This gear drives one wheel of a climbing robot. Distances run outwards along the axle from the inner rail's face.

The live axle is 5 mm thick and has a 2 mm cross hole at 5.5 mm. An aluminium 18-tooth, module 1, 20° pinion runs 37 mm from the axle, its teeth from 8.5 to 17 mm. The wheel's rim begins at 19 mm, with a pocket for a 12 mm hexagon, 6.4 mm deep. The axle's centre is 32.5 mm above the concrete, and the next wheel's axle is 74 mm away.

The wheel turns at 30 rpm. At worst, one wheel takes the whole brake torque of 3 N m. There is grit and water and no lubrication. Weight counts, as the robot hangs on the wall. We need 80 a year.

A centre distance of 37 mm with an 18-tooth pinion fixes 56 teeth. Acetal runs dry against metal and does not rust. The blank is milled from both sides and the teeth are hobbed on the bore, so they run true to it.

The outside diameter is 58 mm, 3.5 mm clear of the concrete. The 10 mm face overlaps the pinion by 8 mm. At 3 N m the tooth force is 3 / 0.028 = 107 N, about 32 MPa at the root, half of acetal's short-term strength.

A 12 mm hexagon, 6 mm long, is part of the gear, so the torque goes straight into the rim. The cross pin through the 16 mm hub only locates the gear and turns the axle. Recesses of 3.9 mm on both faces leave a 2.2 mm web and save about 18 g a wheel.

The part in FreeCAD (millimetres):

```python
"""Wheel gear. z runs outwards from the hub's inner end, which is 2 mm from the inner rail's face."""

from math import acos, cos, pi, radians, sin, tan

import FreeCAD as App
import Part
from FreeCAD import Vector

UP = Vector(0, 0, 1)
DOWN = Vector(0, 0, -1)
BACK = Vector(0, 1, 0)
SIDES = (-1, 1)
lead = 0.3  # chamfer at the mouth of a seat
module = 1
gear_teeth = 56
backlash = 0.08
gear_hub_d = 16
gear_hub_l = 7
gear_w = 10
gear_recess_d = 48.5
gear_recess = 3.9
hex_af, hex_l = 12, 6  # 12 mm model-car wheel hexagon
gear_l = gear_hub_l + gear_w + hex_l
pin_d, pin_at = 2, 3.5
axle_d = 5


def tooth_space(teeth):
    """The gap between two 20 degree involute teeth, about the x axis."""
    r = module * teeth / 2
    base, root, tip = r * cos(radians(20)), r - 1.25 * module, r + 1.3 * module
    involute = lambda radius: tan(acos(base / radius)) - acos(base / radius)
    half = lambda radius: (pi * module / 2 + backlash) / (2 * r) + involute(max(radius, base)) - involute(r)
    point = lambda radius, side: Vector(radius * cos(half(radius)), side * radius * sin(half(radius)), 0)
    start = max(base, root)
    edges = []
    for side in SIDES:
        flank = Part.Arc(point(start, side), point(0.55 * start + 0.45 * tip, side), point(tip, side))
        edges.append(flank.toShape())
        if base > root:
            edges.append(Part.LineSegment(point(root, side), point(base, side)).toShape())
    edges.append(Part.LineSegment(point(root, -1), point(root, 1)).toShape())
    edges.append(Part.LineSegment(point(tip, -1), point(tip, 1)).toShape())
    return Part.Face(Part.Wire(Part.sortEdges(edges)[0]))


gear_d = module * (gear_teeth + 2)

face = gear_hub_l + gear_w

# toothed rim
gear = Part.makeCylinder(gear_d / 2, gear_w, Vector(0, 0, gear_hub_l))
gap = tooth_space(gear_teeth).extrude(UP * gear_w).translated(UP * gear_hub_l)
gear = gear.cut([gap.rotated(Vector(0, 0, 0), UP, 360 * i / gear_teeth) for i in range(gear_teeth)])

# recesses on both sides of the web
gear = gear.cut([
    Part.makeCylinder(gear_recess_d / 2, gear_recess, Vector(0, 0, face), DOWN),
    Part.makeCylinder(gear_recess_d / 2, gear_recess, Vector(0, 0, gear_hub_l), UP),
])

# hub and wheel hexagon
hub = Part.makeCylinder(gear_hub_d / 2, face)
hex_r = hex_af / 2 / cos(pi / 6)
corners = [Vector(hex_r * cos(i * pi / 3), hex_r * sin(i * pi / 3), face) for i in range(6)]
hexagon = Part.Face(Part.makePolygon(corners + corners[:1])).extrude(UP * hex_l)
gear = gear.fuse([hub, hexagon]).removeSplitter()

# axle seat, its lead-in, and the pin hole across the hub
gear = gear.cut(Part.makeCylinder(axle_d / 2, gear_l))
gear = gear.cut(Part.makeCone(axle_d / 2 + lead, axle_d / 2 - lead, 2 * lead))
gear = gear.cut(Part.makeCylinder(pin_d / 2, 2 * gear_hub_d, Vector(0, -gear_hub_d, pin_at), BACK))

result = gear
Part.show(result)
```
